Under the head box of a patient lift, cables gather and a mast slides up and down. Cover the back and both sides there; a plate already closes the front.

Datum: that front plate's rear face and the underside of the box floor. The front plate reaches 155 mm to each side. The box floor reaches 164 mm to each side and 171 mm back. Inside, the mast's leg comes to 153 mm behind the datum and a gas spring to 154 mm, and neither may rub. Below, two clamp arms begin 70 mm under the floor. They move with the box. Several thin leads come up from the arms and must get in from below.

Both neighbours are painted mild steel weldments. Hands touch this cover when the clamps are set. One per machine, 30 a year.

The cover hides cables and keeps hands off a sliding mast, so stiffness and clearance matter more than strength. I fold a U from 2 mm S235. Being the same steel as its neighbours, it is welded to floor and front plate and painted with them, and no screws come near the mast.

The sides stand flush with the front plate, 155 mm from the middle. The back's inner face is 156 mm behind the datum, 2 mm clear of the gas spring and 3 mm clear of the leg. Its outside, at 158 mm, still lies under the floor's edge.

It is 64 mm high. That leaves 6 mm above the clamp arms, and the leads pass in under the open lower edge. The corners are bent at 5 mm outside radius, and the cut edges are broken.

The part in build123d (millimetres):

```python
"""Waist cover, drawn where it sits in the machine: y runs to the rear and z up.

The front plate's rear face is at y = 164, the underside of the box floor at z = 1256.
"""

import math
from collections import namedtuple
from build123d import *

Fold = namedtuple("Fold", "t start heading legs plane", defaults=[Plane.XY])


def sin(angle):
    return math.sin(math.radians(angle))


def cos(angle):
    return math.cos(math.radians(angle))


def polar(radius, angle, centre=(0, 0)):
    return centre[0] + radius * cos(angle), centre[1] + radius * sin(angle)


EDGE_BREAK, OPEN_CUT = 0.3, 100  # edges that a hand meets; in sheet, outlines and cut-outs longer than this, as screws and fittings cover the rest


def channel(t, half, front, rear, radius):
    """A U that is open to the front."""
    return Fold(t, (half, front), 90, [rear - front - radius, (90, radius), 2 * (half - radius), (90, radius), rear - front - radius])


CARRIAGE_FRONT = 164
WAIST_X = 155
HEAD_Z = (1256, 1432)
WAIST, WAIST_Z = channel(2, WAIST_X, CARRIAGE_FRONT, 322, 5), 1192


def stations(fold):
    """Place and heading at the start of each leg, and at the end."""
    at, heading = fold.start, fold.heading
    found = [(at, heading)]
    for leg in fold.legs:
        if isinstance(leg, tuple):
            at = polar(leg[1], heading + leg[0] - 90, polar(leg[1], heading + 90, at))
            heading += leg[0]
        else:
            at = polar(leg, heading, at)
        found.append((at, heading))
    return found


def section(fold, outer=0, inner=None):
    """The sketch of a fold; outer and inner give a layer beside it, measured from its outside face."""
    inner = fold.t if inner is None else inner
    marks = stations(fold)
    with BuildSketch(fold.plane) as sketch:
        with BuildLine():
            for depth in (outer, inner):
                for leg, (a, ha), (b, hb) in zip(fold.legs, marks, marks[1:]):
                    ends = polar(depth, ha + 90, a), polar(depth, hb + 90, b)
                    if isinstance(leg, tuple):
                        ThreePointArc(ends[0], polar(leg[1] - depth, (ha + hb) / 2 - 90, polar(leg[1], ha + 90, a)), ends[1])
                    else:
                        Line(*ends)
            for at, heading in (marks[0], marks[-1]):
                Line(polar(outer, heading + 90, at), polar(inner, heading + 90, at))
        make_face()
    return sketch.sketch


def sweep_fold(fold, low, high, mode=Mode.ADD, **layer):
    way = fold.plane.z_dir
    extrude(section(fold, **layer).moved(Location(way * low)), high - low, dir=way, mode=mode)


def cut_edges(part, t):
    """Where the two sides of a sheet of that thickness meet its outline and its cut-outs."""
    sides = [f for f in part.faces() if 2 * f.area > t * sum(e.length for e in f.edges())]
    edges = [e for f in sides for wire in f.wires() if wire.length > OPEN_CUT for e in wire.edges()]
    return [e for e in edges if edges.count(e) == 1]


with BuildPart() as cover:
    sweep_fold(WAIST, WAIST_Z, HEAD_Z[0])
    chamfer(cut_edges(cover, WAIST.t), EDGE_BREAK)

result = cover.part
```
